A prosthetic thumb has two moving parts. This is the first, between a disc in the palm and the thumb tip. Quantity: 12 a year.

Datum: its hinge on the disc; x along the hinge, y toward the thumb's back, z along the thumb.
- Hinge: a 3 mm shoulder screw in a slot 10.4 mm wide. The disc's deck lies at z 3.4, square to the thumb at mid-travel. Past x 4.3 the disc's rim rises from the deck at 35 degrees, to z 7 at x 9.5. It swings 30 degrees back and 36 forward.
- Thumb tip: turns on a 3 mm pin at (y 11.2, z 31), in a gap from x -5.2 to 0.8.
- A link, x -3.1 to -0.1, runs inside from (y 9.4, z 0) to (y 3.9, z 30.3). A 4 mm spring at x 2.9 runs from the same start to the tip's pin.
- A 0.4 mm cord arrives from (y -7, z -0.8), at x 1.5. The drive takes up at most 12.5 mm. Pull is 64 N, about 200 N in overload, and the cord mustn't slip.
- Knock: 10 N sideways at the thumb's end.

Link and spring need the middle, so the segment is a tube, 19 mm outside with a 16 mm bore, centred 5.6 mm behind the hinge. Its foot is cut as a vee, sloped 30 and 36 degrees, to swing over the disc's deck.

The tip's hinge sits on a tongue 5.6 mm wide at the back of the tube. A web beside the link joins the tongue's foot to the hub and the wall, with a gusset in the corner, so the load has a direct path down. I print the piece solid in PETG on its side, which runs the layers along that web.

The hub is 9.7 mm wide: 10 mm less 0.3 on the face that prints on support and comes out rough. Pivot holes are drilled to 3.1 and 3.2 mm.

The cord is clamped at (y -2.8, z 13.6), in a well that a key can reach from the side. It uses 7.5 mm of cord over the travel. A pocket on the far side of the clamp's boss holds a crimped stop on the cord's end.

CAD program (build123d, mm):

```python
"""Thumb segment."""

import math
from build123d import *

RUN = 0.2  # side play between printed pieces
BORE_PLAY = 0.1  # a drilled pivot over its pin
M2 = 2
M3 = 3
M4 = 4
INSERT_SIZES = {M2: (3, 3), M3: (4, 4), M4: (5, 6)}  # heat-set inserts: outside, length
PIVOT_D = 3
CLAMP_D = 4
CRIMP_D = 2
CRIMP_POCKET_L = 1.7
CRIMP_WAY = 1
DISC_RIM = 2.5
THUMB_HINGE, THUMB_LEAN = (-3.3, -1, 2), 35
THUMB_OPEN, THUMB_CLOSED = -30, 36  # swung round, its pad meets the end of the index at 15
THUMB_JOINT = (11.2, 31)
THUMB_TUBE_Y, THUMB_TUBE_D, THUMB_BORE, THUMB_TUBE_Z = 5.6, 19, 16, (4.6, 21)
THUMB_HUB_R, THUMB_HUB_W = 3.6, 10
THUMB_HUB_ROUGH = 0.3  # comes off the hub's face that is printed on support
THUMB_NOTCH_ANGLE, THUMB_NOTCH_W, THUMB_NOTCH_DEPTH = 42, 4.5, 4.5
THUMB_TONGUE_X = (-5, 0.6)
THUMB_TONGUE_R = 3.3
THUMB_LINK_X = -1.6
THUMB_TONGUE_FOOT, THUMB_WEB_TOP, THUMB_GUSSET = 13.6, 16.2, 4
THUMB_TONGUE_FRONT, THUMB_RIM_DROP = 0.6, 3.2
THUMB_CORD_SCREW, THUMB_HORN_R, THUMB_HORN_L = (-2.8, 13.6), 2.9, 5  # the cord's clamp lies in a well that opens toward the wrist
THUMB_CRIMP, THUMB_CRIMP_BOSS_R = (-4.5, 10.6), 2
THUMB_STUD, THUMB_STUD_D = (-9.4, 1.5, 7.4), 3  # a domed stud at the tube's root
HORN_X = (-3.3, 0.4)
FINGER_CRIMP = (-4, 3.6)
PIN_D = 3
LINK_T = 3
BASE = (Align.CENTER, Align.CENTER, Align.MIN)
HUNG = (Align.CENTER, Align.CENTER, Align.MAX)


def plus(a, b, k=1):
    return tuple(p + k * q for p, q in zip(a, b))


def polar(radius, angle):
    return (radius * math.cos(math.radians(angle)), radius * math.sin(math.radians(angle)))


THUMB_IN_DISC = Pos(*THUMB_HINGE) * Rot(THUMB_LEAN, 0, 0) * Rot(0, 0, -90)


def crimp_seat(name):
    """The floor of the sleeve's pocket, in the lever's far side."""
    side, place = (HORN_X[1] - THUMB_HORN_L, THUMB_CRIMP) if name == "thumb" else (HORN_X[0], FINGER_CRIMP)
    return (side + CRIMP_POCKET_L, *place)


def facing(point, way):
    """The place of a screw or insert whose head looks along way."""
    return Location(Plane(point, z_dir=way))


def hole(start, way, d, depth, **more):
    return {"at": tuple(start), "along": tuple(way), "d": d, "depth": depth, **more}


def cross_hole(y, z, d, width, **more):
    return hole((width / 2, y, z), (-1, 0, 0), d, width, **more)


def drill(holes):
    for h in holes:
        with Locations(facing(h["at"], h["along"])):
            Cylinder(h["d"] / 2, h["depth"], align=BASE, mode=Mode.SUBTRACT)


def insert_hole(point, way, thread=M3, beyond=2):
    """The room for a heat-set insert whose face looks along way, with its lead-in."""
    d, length = INSERT_SIZES[thread]
    with Locations(facing(point, way)):
        Cylinder(d / 2, length + beyond, align=HUNG, mode=Mode.SUBTRACT)
        Cone(d / 2, d / 2 + 0.3, 0.3, align=HUNG, mode=Mode.SUBTRACT)


def crimp_way(name):
    seat = crimp_seat(name)
    return hole(seat, (1, 0, 0), CRIMP_WAY, HORN_X[1] - seat[0])


def crimp_pocket(name):
    drill([hole(crimp_seat(name), (-1, 0, 0), CRIMP_D + RUN, CRIMP_POCKET_L)])


def outline(*points, mode=Mode.ADD):
    Polygon(*(points if sum(a[0] * b[1] - a[1] * b[0] for a, b in zip(points, points[1:] + points[:1])) > 0 else points[::-1]), align=None, mode=mode)


def block(x0, x1, y0, y1, z0, z1, mode=Mode.ADD):
    with Locations(((x0 + x1) / 2, (y0 + y1) / 2, (z0 + z1) / 2)):
        Box(abs(x1 - x0), abs(y1 - y0), abs(z1 - z0), mode=mode)


THUMB_SEGMENT_HOLES = [
    cross_hole(0, 0, PIVOT_D + BORE_PLAY, THUMB_HUB_W),
    hole((THUMB_TONGUE_X[0], *THUMB_JOINT), (1, 0, 0), PIN_D + 2 * BORE_PLAY, THUMB_TONGUE_X[1] - THUMB_TONGUE_X[0]),
    crimp_way("thumb"),
]

low, high = THUMB_TUBE_Z
rise, back = lambda bend: math.tan(math.radians(abs(bend))), THUMB_TUBE_Y + THUMB_TUBE_D / 2
with BuildPart() as segment:
    with BuildSketch(Plane.YZ.offset(THUMB_TONGUE_X[0])):  # the tongue that carries the tip
        with Locations(THUMB_JOINT):
            Circle(THUMB_TONGUE_R)
        y, z = THUMB_JOINT
        outline((y - THUMB_TONGUE_FRONT, THUMB_TONGUE_FOOT), (back, THUMB_TONGUE_FOOT), (back, high), (y + THUMB_TONGUE_R, z), (y - 2.3, z - 2.3), (y - THUMB_TONGUE_FRONT, z - 4))
    extrude(amount=THUMB_TONGUE_X[1] - THUMB_TONGUE_X[0])
    web, foot, front = THUMB_LINK_X - LINK_T / 2 - 0.5, low + 0.5, y - THUMB_TONGUE_FRONT
    with BuildSketch(Plane.YZ.offset(web)):  # a web beside the link ties its foot to the neck and the wall, under the notches
        outline((-THUMB_HUB_R, foot + THUMB_HUB_R * rise(THUMB_CLOSED)), (0, foot), (back, foot + back * rise(THUMB_OPEN)), (back, THUMB_WEB_TOP), (-THUMB_HUB_R, THUMB_WEB_TOP))
    extrude(amount=-THUMB_TUBE_D / 2)
    with BuildSketch(Plane.YZ.offset(web)):  # a gusset fills the corner between the two
        outline((front - THUMB_GUSSET, THUMB_WEB_TOP), (front, THUMB_WEB_TOP), (front, THUMB_WEB_TOP + THUMB_GUSSET))
    extrude(amount=THUMB_TONGUE_X[0] - web)
    with BuildSketch(Plane.YZ.offset(-THUMB_HUB_W / 2)):  # hub and neck
        rear, top = plus(THUMB_CORD_SCREW, (THUMB_HORN_R, THUMB_HORN_R + 1))
        Circle(THUMB_HUB_R)
        outline((-THUMB_HUB_R, 0), (THUMB_HUB_R, 0), (THUMB_HUB_R - 1, top / 2), (rear, top), (-THUMB_HUB_R, top))
    extrude(amount=THUMB_HUB_W - THUMB_HUB_ROUGH)
    block(0, THUMB_TUBE_D, -THUMB_HUB_R, rear + 1, top / 2, top)  # a web behind the clamp's well
    with BuildSketch(Plane.XY.offset(foot)):  # all stay inside the tube's round
        Rectangle(60, 60)
        with Locations((0, THUMB_TUBE_Y)):
            Circle(THUMB_TUBE_D / 2 - 0.2, mode=Mode.SUBTRACT)
    extrude(amount=40, mode=Mode.SUBTRACT)
    with BuildPart() as tube:
        with Locations((0, THUMB_TUBE_Y, 0)):
            Cylinder(THUMB_TUBE_D / 2, high, align=BASE)
            Cylinder(THUMB_BORE / 2, high, align=BASE, mode=Mode.SUBTRACT)
        with BuildSketch(Plane.YZ):  # its foot is a vee, to swing over the disc
            outline((-10, low + 10 * rise(THUMB_CLOSED)), (0, low), (20, low + 20 * rise(THUMB_OPEN)), (20, -1), (-10, -1))
            outline((-6, high - THUMB_RIM_DROP), (4, high), (-6, high))  # its rim is lower under the closed tip
        extrude(amount=THUMB_TUBE_D, both=True, mode=Mode.SUBTRACT)
        for bend in (THUMB_OPEN, THUMB_CLOSED):  # and is cut back below, where the disc's rim stops it
            with Locations(Rot(-bend, 0, 0) * THUMB_IN_DISC.inverse() * Pos(0, 0, DISC_RIM + RUN)):
                Box(80, 80, 20, align=HUNG, mode=Mode.SUBTRACT)
        for side in (-1, 1):  # two notches in its rim
            with BuildSketch(Plane((0, THUMB_TUBE_Y, high), x_dir=(0, 0, 1), z_dir=(*polar(1, 180 + side * THUMB_NOTCH_ANGLE), 0))):
                SlotOverall(2 * THUMB_NOTCH_DEPTH, THUMB_NOTCH_W)
            extrude(amount=THUMB_TUBE_D, mode=Mode.SUBTRACT)
    with BuildSketch(Plane.YZ.offset(HORN_X[1])):  # the cord's lever, and the well for its clamp and the key
        with Locations(THUMB_CORD_SCREW):
            RectangleRounded(2 * THUMB_HORN_R, 2 * THUMB_HORN_R, THUMB_HORN_R / 2)
        with Locations(THUMB_CRIMP):
            Circle(THUMB_CRIMP_BOSS_R)
    extrude(amount=-THUMB_HORN_L)
    crimp_pocket("thumb")
    drill([hole((HORN_X[1], *THUMB_CORD_SCREW), (1, 0, 0), CLAMP_D + 2 * RUN, THUMB_TUBE_D / 2)])
    insert_hole((HORN_X[1], *THUMB_CORD_SCREW), (1, 0, 0), M2, 0.7)
    with BuildPart() as stud:
        with Locations(facing(THUMB_STUD, (-1, 0, 0))):
            Cylinder(THUMB_STUD_D / 2, THUMB_STUD_D - RUN, align=HUNG)
        fillet(stud.faces().sort_by(Axis.X)[0].edges(), THUMB_STUD_D / 4)
    drill(THUMB_SEGMENT_HOLES)

result = segment.part
```
